A small camera drone has a black upper shell at its tail. This trim frames the shell's raised centre and hides four shell screws, at (±20.9, 26) and (±18.6, 76.2). Sizes are in mm; x is from the centreline, y aft, z up.

- Seat: the shell's top, at z = 43.2 on the centreline up to y = 42, then 42.5 at y = 56, 40.9 at 70 and 39.0 at 79. Everywhere it falls by 0.005x² to the sides.
- Locating holes in the shell: 1.7 diameter, at (±26, 24), (±25.8, 50) and (±12, 77).
- The raised centre stands 0.5 above the seat. Its edge runs 0.2 inside the corners (±17.9, 30), (±23.3, 39.8), (±19.2, 70.8) and (0, 72.6).
- A canopy snaps on after the trim. Its side edges run straight from (±24.6, -8.2) to (±14.2, 60.3), above the trim; the shell's plinth that carries it stands 1.3 inside them.
- A satellite antenna, 18 square, lies below at (0, 42.6) and must keep its reception.
- It carries no load but handling, must come off for service, and should contrast with the black shell.
- 500,000 a year.

The antenna rules out a metal ring, so the frame is moulded in PC-ABS and painted grey.

It is a thin U, 1.1 mm thick, whose two faces both follow the shell's crown. Its top therefore stands 0.6 mm above the black centre and reads as a separate frame. The arms taper to points near y = 4 and widen to 66 mm across, which covers the front screws. The band across the tail covers the rear pair. Forward of y = 30 the arms' inner edges run about 1 mm under the canopy's edge and stay clear of its plinth, so the canopy comes off before the frame.

Six pegs enter the 1.7 mm holes and reach 1.9 mm below the underside. The two tail pegs are 1.6 mm thick and place the frame, with 0.05 mm a side; the four arm pegs are 1.3 mm, with 0.2 mm a side. Front and tail pegs lie 53 mm apart, where each moulding holds about ±0.1 mm, so frame and shell can differ by 0.2 mm lengthwise. Across the arms they can differ by as much, 0.1 mm on each side, which makes 0.22 mm together at a front peg. Six 1.6 mm pegs would take up only 0.1 mm; the arm pegs' 0.2 mm and the tail pegs' 0.05 mm take up 0.25 mm. They only locate: double-sided tape holds the frame, so it can be peeled off to reach the screws. Nothing hooks under the shell, so the tool opens straight, without slides.

CAD program (build123d, mm):

```python
"""Tail frame."""

import functools
import math
from build123d import *

CANOPY_WAIST, CANOPY_TAIL = (24.6, -8.2), (14.2, 60.3)
CROWN_ROWS = [(-30, 44.3), (0, 44.3), (25, 44.3), (42, 44.3), (56, 43.6), (70, 42), (79, 40.1), (88, 37.3)]
CROWN_SAG = 0.005
TRIM = 1.1
TRIM_OUTER = [(20.9, 2), (33.5, 30.5, 17), (31.1, 56, 150), (27.1, 80.8, 8), (0, 83.9, 130)]
TRIM_INNER = [(0, 72.6, 80), (19.2, 70.8, 4.5), (23.3, 39.8, 4), (17.9, 30)]
TRIM_PEGS = [(26, 24), (25.8, 50), (12, 77)]
TRIM_PEG_DS = [1.3, 1.3, 1.6]  # in 1.7 holes: the tail pegs place the frame, the arm pegs leave room for the mouldings' scatter
ADD, CUT, KEEP = Mode.ADD, Mode.SUBTRACT, Mode.INTERSECT


def tan(angle):
    return math.tan(math.radians(angle))


def both(half):
    """Points with their mirror images across x = 0."""
    return [*half, *((-p[0], *p[1:]) for p in reversed(half) if p[0])]


def between(rows, x):
    """The value at x in rows of (x, value)."""
    (a, u), (b, v) = next(((p, q) for p, q in zip(rows, rows[1:]) if x <= q[0]), rows[-2:])
    return u + (v - u) * (x - a) / (b - a)


def even(rows, count):
    """Rows at even steps, on curves through the given ones that never overshoot them."""
    steps = [math.dist(a, b) for a, b in zip(rows, rows[1:])]
    rates = [[(v - u) / h for u, v in zip(a, b)] for a, b, h in zip(rows, rows[1:], steps)]
    slopes = [rates[0], *([2 * p * q / (p + q) if p * q > 0 else 0 for p, q in zip(a, b)] for a, b in zip(rates, rates[1:])), rates[-1]]
    out = []
    for i in range(count):
        s, k = i * sum(steps) / (count - 1), 0
        while k < len(steps) - 1 and s > steps[k]:
            s, k = s - steps[k], k + 1
        t, h = s / steps[k], steps[k]
        out.append([(1 + 2 * t) * (1 - t) ** 2 * a + t * (1 - t) ** 2 * h * p + t * t * (3 - 2 * t) * b + t * t * (t - 1) * h * q
                    for a, b, p, q in zip(rows[k], rows[k + 1], slopes[k], slopes[k + 1])])
    return out


def outline(points, depth=0, inset=0, plane=Plane.XY):
    """A sketch: the polygon through (x, y, corner radius), drawn in by inset."""
    spots = [Vector(p[0], p[1]) for p in points]
    after = spots[1:] + spots[:1]
    hand = math.copysign(1, sum(a.cross(b).Z for a, b in zip(spots, after)))
    ways = [(b - a).normalized() for a, b in zip(spots, after)]
    corners = []
    for point, spot, come, go in zip(points, spots, ways[-1:] + ways, ways):
        spot += Vector(0, 0, hand).cross(come + go) * (inset / (1 + come.dot(go)))
        turn = math.atan2(come.cross(go).Z, come.dot(go))
        if len(point) > 2 and point[2]:
            r = max(point[2] - inset * math.copysign(1, turn * hand), 0.2)
            reach = r * math.tan(abs(turn) / 2)
            corners.append([spot - come * reach, spot + (go - come).normalized() * r * (1 / math.cos(turn / 2) - 1), spot + go * reach])
        else:
            corners.append([spot])
    edges = []
    for corner, following in zip(corners, corners[1:] + corners[:1]):
        edges += [Edge.make_three_point_arc(*corner)] if len(corner) > 1 else []
        edges.append(Edge.make_line(corner[-1], following[0]))
    return plane.offset(depth) * Face(Wire(edges))


def block(points, start, end, draft=0, inset=0, plane=Plane.XY, mode=ADD):
    """Feature: the polygon extruded from start to end, narrowing by the draft."""
    base = outline(points, start, inset, plane)
    if not draft:
        return extrude(base, end - start, dir=plane.z_dir, mode=mode)
    return loft([base, outline(points, end, inset + abs(end - start) * tan(draft), plane)], ruled=True, mode=mode)


def pegs(spots, d, start, end, draft=0, plane=Plane.XY, mode=ADD):
    """Feature: round bosses or holes of diameter d at start, narrowing toward end by the draft."""
    made, length = [], abs(end - start)
    for x, y in spots:
        seat = Plane(plane.from_local_coords((x, y, start)), plane.x_dir, plane.z_dir * math.copysign(1, end - start))
        made.append(Solid.make_cone(d / 2, d / 2 - length * tan(draft), length, seat) if draft else Solid.make_cylinder(d / 2, length, seat))
    return add(made, mode=mode) if BuildPart._get_context(log=False) else Part() + made


def peg(d, start, end, draft=0, at=(0, 0), plane=Plane.XY, mode=ADD):
    return pegs([at], d, start, end, draft, plane, mode)


@functools.cache
def crown(drop=0):
    """All that lies under the tail's crown, lowered by drop."""
    sections, half = [], 45
    for y, top in even(CROWN_ROWS, 11):
        sag = CROWN_SAG * half ** 2
        a, b = Vector(half, y, top - drop - sag), Vector(-half, y, top - drop - sag)
        c, d = Vector(-half, y, 20 - drop), Vector(half, y, 20 - drop)
        sections.append(Wire([Edge.make_bezier(a, (0, y, top - drop + sag), b), Edge.make_line(b, c), Edge.make_line(c, d), Edge.make_line(d, a)]))
    return Solid.make_loft(sections)


def crown_z(x, y):
    return between(CROWN_ROWS, y) - CROWN_SAG * x * x


def canopy_x(y):
    return between([CANOPY_WAIST[::-1], CANOPY_TAIL[::-1]], y)


@functools.cache
def make_tail_frame():
    with BuildPart() as trim:
        block(both(TRIM_OUTER), 30, 50)
        block(both([(canopy_x(0) - 1.1, 0), *TRIM_INNER[::-1]]), 30, 50, mode=CUT)
        add(crown(), mode=KEEP)
        add(crown(TRIM), mode=CUT)
        for (x, y), d in zip(TRIM_PEGS, TRIM_PEG_DS):
            pegs(both([(x, y)]), d, crown_z(x, y) - 0.6, crown_z(x, y) - 3)
    return trim.part


result = make_tail_frame()
```
